We need the piece that stands a welding robot's column on a concrete floor. The column is a steel hollow section, 406.4 by 203.2 mm outside with a 9.5 mm wall, welded on upright and centred. Four stiffeners are welded beside it: two on each long side, 115 mm either way from the middle, each reaching 120 mm out from the column. The column carries a top plate, 490 by 420 mm, centred and with its long sides along the column's; its upper face is 500 mm above the floor.

The whole robot weighs 3 kN, this piece included. When the arm runs into a stop, the column tips with 5 kN·m about its long direction. Four M20 floor anchors hold the piece, and a drill must reach them with the column in place. Floor contact may be 700 by 600 mm at most. Hands and shins meet the outer edge. It is painted with the column. 300 a year.

The piece spreads a tipping moment to four anchors, so a flat plate does it: 600 by 500 mm of 19.05 mm S235, laser cut. The 22 mm anchor holes lie 520 by 420 mm apart, clear of column and stiffeners. Their centres are 15 mm outside the ends of the top plate, so a 20 mm bit passes it with 5 mm to spare. The drill itself doesn't, and stays above: the bit must stand out of the chuck by 500 mm plus the depth of the hole in the floor.

Tipping over a long edge, each far anchor pulls (5,000 − 3,000 × 0.25) / 0.46 / 2 = 4.6 kN. The edge then presses with 12 kN, 148 mm outside the column. That is 1.8 kN·m on a section of 600 × 19.05² / 6 mm³, or 50 MPa, without counting the stiffeners.

Corners have a 20 mm radius and the upper rim a 0.5 mm chamfer, because people touch them. To mill that chamfer the plate is screwed down through four 6.6 mm holes, 300 by 120 mm apart, which the column later covers. A 40 mm vent is cut in the middle.

The model, in CadQuery:

```python
"""Pedestal foot."""

import cadquery as cq

CLEAR = {3: 3.4, 4: 4.5, 5: 5.5, 6: 6.6, 8: 9, 10: 11, 16: 18}
EDGE_BREAK = 0.5  # on the cut edges of large pieces that a hand meets; the small pieces are tumbled
PLATE = 19.05
VENT = 40
FOOT_PLATE, ANCHORS, ANCHOR_HOLE = (600, 500, 20), (520, 420), 22
TOOLING_HOLES = (300, 120)  # they hold the foot on the mill, and the column covers them

width, height, radius = FOOT_PLATE

foot = (
    cq.Workplane("XY")
    .box(width, height, PLATE, centered=(True, True, False))
    .edges("|Z")
    .fillet(radius)
    .faces(">Z")
    .edges()
    .chamfer(EDGE_BREAK)
)

foot = (
    foot.faces(">Z")
    .workplane(origin=(0, 0, PLATE))
    .hole(VENT)
    .rarray(*ANCHORS, 2, 2)
    .hole(ANCHOR_HOLE)
    .rarray(*TOOLING_HOLES, 2, 2)
    .hole(CLEAR[6])
)

result = foot
```
